A fitter sets the stroke of an air cylinder by screwing this stop along the rear end of its rod, where it takes 412 N at every stroke and 618 N at test. From the rod's shoulder, z = 0, the plain 9.96 mm rod lies on the minus side, and on the plus side a 2 mm relief is followed by M10x1.25 up to the tip at z = 28. The stop's inner face must be settable from z = −4 to −14, and at the first of these a 6 mm lock nut must still fit behind it. That face carries a soft bumper 25.5 mm across, with a spigot 14.4 mm across and 7 mm long that has a 15.2 mm barb 4.3 to 4.8 mm from the face. The channel is 42 mm wide; 4,000 a year.

The stop must reach over the plain rod and still have a long thread. I turn it from round bar in free-cutting steel, mill a hexagon and nickel-plate it.

It is 26 long: from z = −4 it reaches 22, and the lock nut fills the last 6. A counterbore 14 across and 14 deep passes over the rod, so at the shortest setting the thread just reaches the shoulder. The remaining 12 mm is threaded, and at least 10 of it is engaged there.

The same counterbore takes the bumper's spigot with a tight fit. A groove 15.4 across, from 4 to 6 mm inside, catches the barb, and a 0.5 chamfer leads it in.

The outer 8 mm is a 17 mm hexagon, the lock nut's own size and next to it, for two spanners side by side. Its corners are turned to 19, within the 25 mm sleeve that backs the bumper.

A 22 mm hexagon would be too big for the channel: an open 22 mm spanner is about 46 mm across its head, 4 more than the channel's 42. A 17 mm spanner is about 37 across, so it goes in with 5 to spare.

The part in build123d (millimetres):

```python
"""Stop nut. Here z = 0 is its inner face, not the rod's shoulder; z points to the rod's tip, as in the brief."""

from build123d import *

EDGE, CHAMFER = 0.2, 0.5  # broken edges, and chamfers that a hand meets
ROD_THREAD = 10
STOP_D, STOP_L, STOP_AF, STOP_CORNERS, STOP_HEX_L = 25, 26, 17, 19, 8  # hexagon as the lock nut's
STOP_BORE, STOP_BORE_L = 14, 14  # passes over the plain rod
BARB_GROOVE_D, BARB_GROOVE_AT, BARB_GROOVE_W = 15.4, 4, 2


def section(*points):
    """Half section of a round piece about z, from (diameter, z) points."""
    with BuildSketch(Plane.XZ) as half:
        with BuildLine():
            Polyline(*[(d / 2, z) for d, z in points], close=True)
        make_face()
    return half.sketch


def band(inner, outer, z, length):
    """Half section of a plain ring, bore or groove."""
    return section((inner, z), (outer, z), (outer, z + length), (inner, z + length))


def rims(piece, d):
    """The circular edges of one diameter, from the lowest up."""
    return piece.edges().filter_by(GeomType.CIRCLE).filter_by(lambda e: abs(2 * e.radius - d) < 0.001).sort_by(Axis.Z)


with BuildPart() as stop:
    revolve(band(0, STOP_CORNERS, 0, STOP_L))
    chamfer(rims(stop, STOP_CORNERS)[-1], CHAMFER)
    with BuildSketch():
        RegularPolygon(STOP_AF / 2, 6, major_radius=False)
    extrude(amount=STOP_L, mode=Mode.INTERSECT)
    split(bisect_by=Plane.XY.offset(STOP_L - STOP_HEX_L))
    revolve(band(0, STOP_D, 0, STOP_L - STOP_HEX_L))
    revolve(band(0, STOP_BORE, 0, STOP_BORE_L), mode=Mode.SUBTRACT)
    Hole(ROD_THREAD / 2)
    chamfer([rims(stop, STOP_D)[0], rims(stop, STOP_BORE)[0]], CHAMFER)
    chamfer(rims(stop, ROD_THREAD)[-1], EDGE)
    revolve(band(0, BARB_GROOVE_D, BARB_GROOVE_AT, BARB_GROOVE_W), mode=Mode.SUBTRACT)

result = stop.part
```
